Between uses, this part covers the mouth of a 400 V wall socket against splashes, and with a plug in, it catches behind the plug's fin; 100,000 a year. From its centre, the rim is 61.8 mm across with a keyway bulge out to 35.9 mm, and the lid's 2 mm sponge seal is squeezed on it by a quarter; opposite the bulge a 4.5 mm pin lies 43 mm off and 7.5 mm behind the rim, between cheeks 27.9 mm apart, with a spring coil 14.1 mm across and an arbor 21.8 mm long, giving 240 N mm shut and 485 N mm open. A finger lifts it at the bulge, fixed stops 5 mm behind the rim and 10 mm short of the pin must halt it at 110°, and the catch must reach 6 mm into the ring gap 23 to 28.9 mm from the axis.

The lid is knocked, pulled and slammed daily, so it is moulded in tough flame-retardant PA6, coloured red for 400 V. It is a 62 mm disc with a nose to 36 mm that covers the keyway. Beside the bulge the nose overhangs the rim by some 3 mm, enough for a fingertip.

A thin skirt surrounds the seal, which rests on ledges 1.5 mm up. The 2 mm sponge therefore stands 0.5 mm proud and is squeezed by 26% when the skirt lands. The shallow dome is hollow.

A hollow arm, stiffened by five 2.2 mm ribs, leads to two knuckles that leave room for coil and arbor. Each knuckle has a heel reaching 12 mm from the pin, which meets its stop at 110°. A push at the nose acts on a 79 mm lever, about seven times the heels', so two share it. The catch is a 4 mm wide lug, 6.5 mm deep.

The model, in CadQuery:

```python
"""Lid."""

from math import cos, radians, sin, tan
import cadquery as cq

DRAFT, WALL, PLAY = 0.6, 2.5, 0.2
BORE_D = 57.8
KEY_R = 3.9
KEY_Y = -30
HINGE_Y = 43
HINGE_Z = -7.5
CHEEK_X = 17
CHEEK_T = 3
PIN_D = 4.5
STOP_Y = 33.2
STOP_Z = -5
LID_R, LID_TOP, LID_WALL, NOSE_Y = 31, 7.3, 2, -36
DOME_R, DOME_FOOT, DOME_TOP = 24.5, 9, 13.5
FIELD_W, FIELD_Y, FIELD_RUNOUT, FIELD_SLOPE = 31, 10, -13, 1.8
KNUCKLE_T, TAIL_Y = 2.6, 47
HEEL_REACH, HEEL_T = 12, 2.8  # the heels meet the stops when the lid is wide open
GUSSET, GUSSET_T, GUSSET_PITCH = [(27, 0), (32, 0), (34.5, -2.5), (34.5, 4), (27, 5.5)], 2.2, 6.25  # ribs under the arm
ARM_BACK = [(25, 7.1), (38, 3.9), (TAIL_Y, 0.6)]
LUG, LUG_W = [(-26.6, 7), (-26.3, -6.5), (-24.7, -6.5), (-23.6, -3), (-23.4, 8.5)], 4
SEAL_T, SEAL_Z, SPIGOT_R, LID_SKIRT = 2, -0.52, 26, 0.8  # the skirt lands on the rim with the seal squeezed by a quarter
LID_OPEN = 110
WIRE = 1.6
COIL_R = 6.25
HINGE = (0, HINGE_Y, HINGE_Z)
LEG_Y = HINGE_Y - COIL_R - WIRE / 2
FAR = 170


def across(points, half=60):
    """A side profile run across the product."""
    return cq.Workplane("YZ").polyline(points).close().extrude(half, both=True)


def post(radius, start, end, draft=DRAFT):
    """A round post or core pin along z that narrows from start to end."""
    height = abs(end - start)
    tip = radius - height * tan(radians(draft))
    cone = cq.Solid.makeCone(radius, tip, height, cq.Vector(0, 0, start), cq.Vector(0, 0, end - start))
    return cq.Workplane(obj=cone)


def pad(width, length, start, end, at=(0, 0), radius=0, draft=DRAFT):
    """A rib, block or pocket along z that narrows from start to end."""
    profile = cq.Sketch().rect(width, length)
    if radius:
        profile = profile.vertices().fillet(radius)
    block = cq.Workplane("XY").placeSketch(profile).extrude(abs(end - start), taper=draft)
    if end < start:
        block = block.rotate((0, 0, 0), (1, 0, 0), 180)
    return block.translate((*at, start))


def keyway(grow, start, end, draft=DRAFT):
    """A groove with straight flanks and a round floor, opposite the hinge."""
    foot = KEY_R + grow
    tip = foot - (end - start) * tan(radians(draft))
    return (
        cq.Workplane("XY", origin=(0, KEY_Y / 2, start))
        .slot2D(-KEY_Y + 2 * foot, 2 * foot, 90)
        .workplane(offset=end - start)
        .slot2D(-KEY_Y + 2 * tip, 2 * tip, 90)
        .loft(ruled=True)
    )


def keyed(grow, start, end, draft=DRAFT):
    """The collar's outline with its keyway."""
    return post(BORE_D / 2 + grow, start, end, draft).union(keyway(grow, start, end, draft))


def lid_outline(inset):
    """A disc with a nose that covers the keyway and takes the finger."""
    y = NOSE_Y + inset
    nose = [(-5.5 + inset / 2, y), (5.5 - inset / 2, y), (16 - inset / 2, y + 11), (-16 + inset / 2, y + 11)]
    return (
        cq.Sketch()
        .push([cq.Location(cq.Vector(0, 0, 0), cq.Vector(0, 0, 1), -90)])
        .circle(LID_R - inset)
        .reset()
        .polygon(nose + nose[:1])
        .clean()
        .vertices("<Y")
        .fillet(3)
        .reset()
    )


def lid_layer(inset, start, end):
    return (
        cq.Workplane("XY", origin=(0, 0, start))
        .placeSketch(lid_outline(inset))
        .extrude(end - start, taper=1)
    )


def arm_form(drop, half):
    """All under the arched back of the hinge arm."""
    front, middle, tail = [(y, z - drop) for y, z in ARM_BACK]
    return (
        cq.Workplane("YZ")
        .moveTo(*front)
        .threePointArc(middle, tail)
        .lineTo(TAIL_Y, -20)
        .lineTo(ARM_BACK[0][0], -20)
        .close()
        .extrude(half, both=True)
    )


def under_arm():
    """The hollow of the arm, and the notches that clear the cheeks."""
    hollow = pad(2 * CHEEK_X - 3.2, FAR, -3, 10).union(pad(FAR, 20, -3, 10, (0, HINGE_Y + 5)))
    return arm_form(LID_WALL, FAR).intersect(hollow).cut(post(LID_R + 0.1, -3, 10, -DRAFT))


def dome(lift=0):
    rise = DOME_TOP - DOME_FOOT
    crown_r = (DOME_R**2 + rise**2) / (2 * rise)  # level at the top
    return (
        cq.Workplane("XZ")
        .moveTo(0, DOME_TOP)
        .radiusArc((DOME_R, DOME_FOOT), crown_r)
        .radiusArc((DOME_R + 2.5, LID_TOP), -3.5)
        .lineTo(DOME_R + 2.5, LID_TOP - 1)
        .lineTo(0, LID_TOP - 1)
        .close()
        .revolve(360, (0, 0, 0), (0, 1, 0))
        .translate((0, 0, lift))
    )


outer = CHEEK_X - CHEEK_T - PLAY
wide_open = [(STOP_Y - HINGE_Y, STOP_Z - HINGE_Z), (-HEEL_REACH, STOP_Z - HINGE_Z), (-HEEL_REACH, STOP_Z - HINGE_Z - HEEL_T)]
swing = radians(LID_OPEN)
heel = [(y * cos(swing) - z * sin(swing), y * sin(swing) + z * cos(swing)) for y, z in wide_open]  # swings up behind the stop
knuckle = (
    cq.Workplane("YZ", origin=HINGE)
    .polyline([(-9.2, 11.5), (-8.9, -3.5), *heel, (5, 0), (4, 7), (2.5, 7.5)])
    .close()
    .extrude(CHEEK_X, both=True)
    .intersect(pad(2 * outer, FAR, 5, -22))
    .cut(pad(2 * (outer - KNUCKLE_T) + 0.3, 20.45, -22, 8, (0, LEG_Y + 10)))
)

coil_room = (  # clears the coil
    cq.Workplane("YZ", origin=HINGE)
    .circle(COIL_R + WIRE / 2 + 0.6)
    .extrude((2 * outer - KNUCKLE_T) / 2, both=True)
)
arm = (
    arm_form(0, FAR)
    .intersect(pad(2 * CHEEK_X, FAR, -2, 10))
    .cut(under_arm())
    .cut(pad(FAR, 78, -3, 0))
    .cut(coil_room)
)
gusset = across(GUSSET).intersect(pad(GUSSET_T, FAR, 6, -5))
for i in range(-2, 3):
    arm = arm.union(gusset.translate((i * GUSSET_PITCH, 0, 0)))

lid = lid_layer(0, 0, LID_TOP).faces(">Z").edges().fillet(1)
# The rating field sinks into the dome toward the hinge
floor = dome().rotate((0, FIELD_RUNOUT, DOME_TOP), (1, FIELD_RUNOUT, DOME_TOP), -FIELD_SLOPE)
field = pad(FIELD_W, 28, DOME_TOP + 1, DOME_FOOT, (0, FIELD_Y - 14), 2, 5).cut(floor)
lid = lid.union(dome().cut(field)).union(arm).union(knuckle)
# The seal lies between skirt and spigot, on a ledge at each side of the coring
lid = lid.cut(lid_layer(LID_SKIRT, -1, SEAL_Z + SEAL_T))
lid = lid.cut(keyed(-0.5, 0, LID_TOP - WALL).cut(keyed(-1.8, 0, LID_TOP, -DRAFT)))
for x in (-6, 6):
    lid = lid.cut(post(1.1, 0, LID_TOP - LID_WALL).translate((x, -LID_R, 0)))
lid = lid.union(post(SPIGOT_R, 0, LID_TOP - 1, -DRAFT))
lid = lid.cut(post(SPIGOT_R - 1, -1, LID_TOP - WALL))
lid = lid.cut(dome(-LID_WALL - PLAY).intersect(post(SPIGOT_R - 1, -1, 20)))
# Lug that drops behind the plug's fin
lid = lid.union(across(LUG).intersect(pad(LUG_W, FAR, DOME_FOOT, -8)))
lid = lid.cut(cq.Workplane("YZ", origin=HINGE).circle((PIN_D + PLAY) / 2).extrude(CHEEK_X, both=True))

result = lid
```
